- A polycarbonate chamber turns by hand round a fixed polycarbonate hub. This part keeps the two from rubbing and bears the chamber's weight.
- Datum: the flat shoulder round the hub's foot, height 0.
- Hub: 68.0 mm across at the foot, narrowing by 0.5° a side. A fixed steel disc closes the space above at height 21.
- Chamber: its floor must run at height 2.0. Its sleeve has a bore of 72.1 mm there, narrowing by 0.5° a side up to height 20.5, with a 0.6 mm chamfer at the foot.
- The flat shoulder is free out to radius 50, except at the front, where it starts to curve down 41.7 mm from the axis and lies 1 mm lower at radius 50. The chamber's drain holes start at radius 45.
- Load: up to 16 N downward; drag at most 150 N mm.
- Slow turning, endless, either way; no grease, since drips and 70% ethanol reach it.
- 3,000 needed yearly.

Polycarbonate on polycarbonate would wear and squeak when dry, so a third material goes between them. Acetal slides without grease and takes water and ethanol. One injection-moulded ring does both jobs: a thin sleeve guides, and a flange bears.

The flange is 2 mm thick, to set the floor's height, and 86 mm across, which stops short of the drains. At the front its last 1.3 mm overhangs the shoulder's curve, with a gap of only 0.02 mm, so it still bears well all round. At 16 N, about 40 mm mean radius and an assumed friction of 0.2, the drag is 16 × 0.2 × 40 = 128 N mm, inside the limit.

The sleeve is 1.6 mm thick. It has 0.15 mm play on the hub and 0.3 mm to the chamber. It isn't fixed, so either side may slide. Both faces follow the 0.5° taper, which also frees the part from its mould.

It ends at height 20.7, 0.3 mm under the disc, so it can't be clamped. Chamfers of 0.6 mm lead it over the hub and into the chamber's sleeve.

The model, in build123d:

```python
"""Thrust bush."""

from math import radians, tan
from build123d import *

draft = 0.5
plateau_z = 31
hub_r = 34
deck_z = 52
lead_in = 0.6
bush_t = 1.6
bush_flange_r = 43
bush_flange_t = 2
bush_play = 0.15
running_play = 0.3


def slant(height, angle=draft):
    return height * tan(radians(angle))


bore, h = hub_r + bush_play, deck_z - plateau_z - running_play
with BuildPart() as bush:
    with BuildSketch(Plane.XZ):
        Polygon((bore, 0), (bush_flange_r, 0), (bush_flange_r - 0.1, bush_flange_t), (bore + bush_t, bush_flange_t), (bore + bush_t - slant(h), h), (bore - slant(h), h), align=None)
        fillet(vertices().sort_by_distance((bore + bush_t, bush_flange_t, 0))[0], running_play)
        chamfer([vertices().sort_by_distance(corner)[0] for corner in ((bore, 0, 0), (bore + bush_t, h, 0))], lead_in)
    revolve()

result = bush.part
```
